Close the underside of a robot's cross beam, so that hands and splashes from below stay away from its rails and belt.

Datum: on the beam core's flat underside, midway along its length and 5 behind its front face; x along the beam, y rearward, in mm.

- The core spans y = -5 to 48 and is 600 long, between two columns. It offers M4 threads at x = -220, 0 and 220, y = 25.
- Rails and belt lie ahead of the core. A carriage runs there; its rear face is at y = -33, and it must pass freely.
- Beyond x = ±275, the front cover's tabs fill everything ahead of y = -20.
- The rear cover's edge lies at y = 48.3.
- Nothing may hang more than 3 below the core, screw heads included.
- The part carries no load but its own weight. It is seen and touched from below, and must come off for service.
- Yearly need: 300.

Everything that this cover meets lies in one plane, so a flat sheet does the job without a fold. It is laser cut from 1.5 mm DC01; the edges that a hand meets are brushed, and it is powder coated.

The front edge stands at y = -31.5, which leaves the carriage 1.5 mm and covers 26.5 mm of the drive space ahead of the core. At each end the sheet steps back to y = -19.7, behind the front cover's tabs. The length of 599.4 mm leaves 0.3 mm at each column, and the rear edge leaves the same seam to the rear cover.

Three 4.5 mm holes match the core's threads. Ultra-low heads of 0.9 mm bring the whole to 2.4 mm below the core, within the 3 mm allowed.

The model, in build123d:

```python
"""Beam under cover."""

import math
from build123d import *

UP = (0, 0, 1)
CLEARANCE = {3: 3.4, 4: 4.5, 5: 5.5, 6: 6.6, 8: 9.0}
COUNTERBORE = {3: 6.0, 4: 8.0, 5: 10.0}
COVER_T = 1.5
SEAM = 0.3
BASE_W = 650
BASE_D = 600
COLUMN_W = 25
COLUMN_D = 100
COLUMN_Y = BASE_D - COLUMN_D / 2
BEAM_L = BASE_W - 2 * COLUMN_W
CORE_FACE = -5
CORE_BACK = 48
TAB_X = 275
TAB_Y = -20
REAR_COVER_SCREWS = [(x, 25) for x in (-220, 0, 220)]
X_RAIL = dict(w=15, h=15, length=500, pitch=60, screw=4, sink=5.3, top=28, gap=4.3, bw=34, bl=61.4, along=26, across=26, thread=4, deep=5)
CARRIAGE_Y = COLUMN_Y + CORE_FACE - X_RAIL["top"]


def bore(places, d, depth):
    """Holes down the z of each place."""
    with Locations(*places):
        Cylinder(d / 2, depth, align=(Align.CENTER, Align.CENTER, Align.MAX), mode=Mode.SUBTRACT)


def screw_hole(places, size, through, sunk=0):
    bore(places, CLEARANCE[size], through)
    if sunk:
        bore(places, COUNTERBORE[size], sunk)


def outline(corners):
    """A face through corners (u, v) or (u, v, radius)."""
    face = Face(Wire.make_polygon([(c[0], c[1], 0) for c in corners]))
    for c in corners:
        if len(c) > 2:
            face = face.fillet_2d(c[2], [min(face.vertices(), key=lambda v: math.dist((v.X, v.Y), c[:2]))])
    return face if face.normal_at().Z > 0 else -face


def along_z(face, z0, z1, mode=Mode.ADD):
    extrude(Plane.XY.offset(z0) * face, amount=z1 - z0, dir=UP, mode=mode)


def both_halves(half):
    """An outline that is symmetric about u = 0, from its right half."""
    return outline(half + [(-c[0], *c[1:]) for c in half[::-1] if c[0]])


COVER_EDGE = CARRIAGE_Y + 1.5 - COLUMN_Y

half, tab = BEAM_L / 2 - SEAM, TAB_X - SEAM
with BuildPart() as cover:
    along_z(both_halves([(tab, COVER_EDGE, 1), (tab, TAB_Y + SEAM), (half, TAB_Y + SEAM, 1), (half, CORE_BACK, 1)]), -COVER_T, 0)
    screw_hole([Pos(x, y) for x, y in REAR_COVER_SCREWS], 4, COVER_T)

result = cover.part
```
